- Covers the end of a lead screw that slides in and out through the front of a gear case. It keeps grease in, and dirt and fingers out.
- Datum: the outer face of the case's cover, on the screw's axis.
- Cover: 15 mm thick, with a 44 mm bore and four M6 threads on a 72 mm circle.
- The screw is 30 mm in diameter. It moves 64 mm, and comes out to 20 mm at most.
- A handwheel's rim and spokes sweep past 82 mm out.
- There is no pressure inside; the powerhouse is damp.
- Make 40 a year.

The cap needs a closed room for a screw end that comes out 20 mm. Its 34 mm bore ends 30 mm out, so the screw keeps 2 mm all round and 10 mm at the end, where grease can gather without being squeezed.

The neck is 46 mm in diameter and 35 mm long. That leaves walls of 6 mm and an end of 5 mm, which will take a knock from a tool, and the handwheel passes 47 mm further out.

A 43.94 mm spigot, 4 mm long, centres the cap in the cover, so the gap round the screw stays even. The flange is 88 mm in diameter, just enough for the bolt heads on their 72 mm circle, and 7 mm thick.

Every surface but the four 6.6 mm bolt holes is round about one axis, so the cap is turned from a piece of mild steel bar, drilled and painted. A pressed cup would need a tool that 40 pieces a year cannot pay for.

CAD program (CadQuery, mm):

```python
"""Rod cap."""

import cadquery as cq

CLEAR = {3: 3.4, 4: 4.5, 5: 5.5, 6: 6.6, 8: 9, 10: 11, 12: 13.5, 16: 17.5, 20: 22}
PILOT = 0.06
SPIGOT_L = 4
CAP_T = 7
ROD_CAP_D, ROD_CAP_BOLTS, ROD_CAP_NECK_D, ROD_CAP_L, ROD_CAP_SPIGOT_D = 88, (72, 4, 0), 46, 35, 44
ROD_CAP_ROOM = (34, ROD_CAP_L - 5)

room, deep = ROD_CAP_ROOM
bolt_circle_d, count, first = ROD_CAP_BOLTS

flange = cq.Workplane("XY").circle(ROD_CAP_D / 2).extrude(CAP_T).faces(">Z").edges().chamfer(1)
neck = cq.Workplane("XY").circle(ROD_CAP_NECK_D / 2).extrude(ROD_CAP_L).faces(">Z").edges().chamfer(1.5)
spigot = (
    cq.Workplane("XY")
    .circle((ROD_CAP_SPIGOT_D - PILOT) / 2)
    .extrude(-SPIGOT_L)
    .faces("<Z")
    .edges()
    .chamfer(0.3)
)
rod_room = cq.Workplane("XY", origin=(0, 0, -SPIGOT_L)).circle(room / 2).extrude(deep + SPIGOT_L)
bolt_holes = (
    cq.Workplane("XY")
    .polarArray(bolt_circle_d / 2, first, 360, count)
    .circle(CLEAR[6] / 2)
    .extrude(CAP_T)
)

result = flange.union(neck).union(spigot).cut(rod_room).cut(bolt_holes)
```
